- Closes the cavity of a ball check valve in an air cylinder, and stops the ball after 1 mm of lift.
- Datum: the floor of the cavity's mouth; depths run inward. The mouth is 12 mm wide and 2.6 mm high, and nothing may stand out of it.
- Thread in the block: 3/8-24 UNF, from 0 to 9.4 mm deep.
- Seal bore: 8 mm, from 11.4 to 23.3 mm, for a 5.5 × 1.5 O-ring.
- A 7 mm ball on its seat has its top at 18.7 mm.
- Supply air comes through the 4 mm seat, lifts the ball and must get out through a 3 mm hole in the cavity's side, centred 18.5 mm deep. Trapped air comes in by that hole and shuts the ball.
- Pressure peaks near 30 bar, about 150 N on the seal. Tightened to 6 N m, seldom removed.
- One per cylinder; 1,000 yearly.

If the fitter had to back this screw off by feel, the lift would vary. Instead an 11.8 mm head tightens on the mouth's floor, and the length below it, 17.7 mm, leaves the ball its 1 mm.

- The head is 2.3 mm high and stays 0.3 mm below the surface.
- A 2 mm relief under the head lets it seat fully. The thread ends 7 mm down.
- The 7.94 mm seal land carries the O-ring in a groove 5.6 mm across and 2 mm wide, 12.5 to 14.5 mm deep, which squeezes the cord by a fifth.
- Past 16 mm only a 4 mm nose remains, so air passes round it between the ball and the side hole.
- The hexagon socket is 4 mm across flats.

At 150 N strength is no issue, so free-cutting steel is turned from bar, the socket broached and the screw blackened.

The part in CadQuery (millimetres):

```python
"""Check screw."""

import math
import cadquery as cq

IN = 25.4
EDGE = 0.4  # edge break
DRILL_POINT = 118
VALVE_THREAD = 0.375 * IN
VALVE_MOUTH_DEPTH = 2.6
VALVE_BORE = 8
VALVE_PILOT, VALVE_DEPTH = 7.8, 26.5  # VALVE_DEPTH, SEAT_DEPTH and BALL_DEPTH run from the block's surface, 2.6 above the mouth's floor
SEAT_D = 4
SEAT_DEPTH = VALVE_DEPTH + (VALVE_PILOT - SEAT_D) / 2 / math.tan(math.radians(DRILL_POINT / 2))
ADJUSTER_L, ADJUSTER_FIT = 16, 0.06
ADJUSTER_GROOVE_D, ADJUSTER_GROOVE_W, ADJUSTER_GROOVE_AT = 5.6, 2, 12.5
ADJUSTER_SOCKET, ADJUSTER_SOCKET_DEPTH, ADJUSTER_DRILLED = 4, 3.5, 5
BALL_D, BALL_LIFT = 7, 1
BALL_DEPTH = SEAT_DEPTH - math.sqrt(BALL_D**2 - SEAT_D**2) / 2
CHECK_HEAD_D, CHECK_HEAD_H = 11.8, 2.3  # tightened on the mouth's floor, so that the screw's length sets the ball's lift
CHECK_THREAD_L, CHECK_RELIEF_D, CHECK_RELIEF_L = 7, 7.9, 2
CHECK_NOSE_D, CHECK_L = 4, BALL_DEPTH - BALL_D / 2 - BALL_LIFT - VALVE_MOUTH_DEPTH


def drill_cone(d):
    return d / 2 / math.tan(math.radians(DRILL_POINT / 2))


def adjuster_body(thread_l):
    """The seal land, upward to the start of the thread."""
    r, thread = (VALVE_BORE - ADJUSTER_FIT) / 2, VALVE_THREAD / 2
    return [(r - EDGE, -ADJUSTER_L), (r, EDGE - ADJUSTER_L), (r, -thread_l), (thread, thread - r - thread_l)]


def check_stem():
    """From its nose to its thread; z = 0 is the shoulder under its head."""
    return [(CHECK_NOSE_D / 2, -CHECK_L), (CHECK_NOSE_D / 2, -ADJUSTER_L), *adjuster_body(CHECK_THREAD_L)]


def check_top():
    r = CHECK_HEAD_D / 2
    return [(VALVE_THREAD / 2, -CHECK_RELIEF_L), (CHECK_RELIEF_D / 2, -CHECK_RELIEF_L), (CHECK_RELIEF_D / 2, 0), (r, 0), (r, CHECK_HEAD_H - EDGE), (r - EDGE, CHECK_HEAD_H)]


outside = check_stem() + check_top()

tip, top = outside[0][1], outside[-1][1]
socket = [(ADJUSTER_SOCKET / 2, top), (ADJUSTER_SOCKET / 2, top - ADJUSTER_DRILLED), (0, top - ADJUSTER_DRILLED - drill_cone(ADJUSTER_SOCKET))]

screw = cq.Workplane("XZ").polyline([(0, tip), *outside, *socket]).close().revolve(360, (0, 0, 0), (0, 1, 0))
groove = (
    cq.Workplane("XY", origin=(0, 0, -ADJUSTER_GROOVE_AT))
    .circle(VALVE_BORE)
    .circle(ADJUSTER_GROOVE_D / 2)
    .extrude(-ADJUSTER_GROOVE_W)
)
hexagon = (
    cq.Workplane("XY", origin=(0, 0, top))
    .polygon(6, ADJUSTER_SOCKET / math.cos(math.pi / 6))
    .extrude(-ADJUSTER_SOCKET_DEPTH)
)

result = screw.cut(groove).cut(hexagon)
```
